- Stiffens a robot's upright frame against pushes from front or back. One goes on each side.
- Neighbours: two upright 30 x 30 mm posts, with centres 124 mm apart, and an 8 mm slot down the middle of the outer face. Slot nuts are M5 and can sit at any height.
- Datum: the posts' outer face. Free height is 218 to 418 mm above the floor.
- A visitor's 100 N push at the top is shared by four posts, 882 mm long. With their ends taken as hinges, each brings 25 x 0.882 = 22 N m into the joint.
- Cables pass outside, with their near side 6.5 mm from the datum. On each side a wheel motor's cable, 7 mm thick, also comes out between the posts, about 305 mm above the floor and 10 mm in front of the middle.
- Dry indoor use.
- 300 a year.

Each post has to be held at two heights, or it would pivot on its screw. A flat plate over both posts does it, with four M5 screws on a 124 x 140 mm pattern.

A post's 22 N m over 140 mm puts 157 N on each screw. The plate as a whole takes 44 N m, which the posts balance with 44,000 / 124 = 355 N up and down, or 177 N a screw. Together that is about 237 N, which the clamping of an M5 holds by friction.

The plate is 154 x 170 mm, as wide as the posts' outer edges, and laser-cut from 3 mm aluminium. A window of 64 x 85 mm with 20 mm corners lets the motor's cable through, saves about 41 g and leaves over 40 mm of plate on every side. No bends are needed, as the load lies in the plate's plane.

The model, in build123d:

```python
"""Gusset."""

from build123d import *

CLEAR = {1.6: 1.8, 2: 2.4, 2.5: 2.9, 3: 3.4, 4: 4.5, 5: 5.5, 6: 6.6, 8: 9, 10: 11}  # ISO 273 medium
SIDES = (-1, 1)
DECK_T = 3
POST = 30
POST_Y = 62
GUSSET_H = 170
TRAY_EDGE = 15


def grid(dx, dy, z=0):
    return [Pos(sx * dx / 2, sy * dy / 2, z) for sy in SIDES for sx in SIDES]


GUSSET_HOLES = grid(2 * POST_Y, GUSSET_H - 2 * TRAY_EDGE)


def holes(places, d, depth=None):
    with Locations(*places):
        Hole(d / 2, depth)


with BuildPart() as gusset:
    with BuildSketch():
        RectangleRounded(2 * POST_Y + POST, GUSSET_H, 6)
        RectangleRounded(2 * POST_Y - 2 * POST, GUSSET_H / 2, 20, mode=Mode.SUBTRACT)
    extrude(amount=DECK_T)
    holes(GUSSET_HOLES, CLEAR[5])

result = gusset.part
```
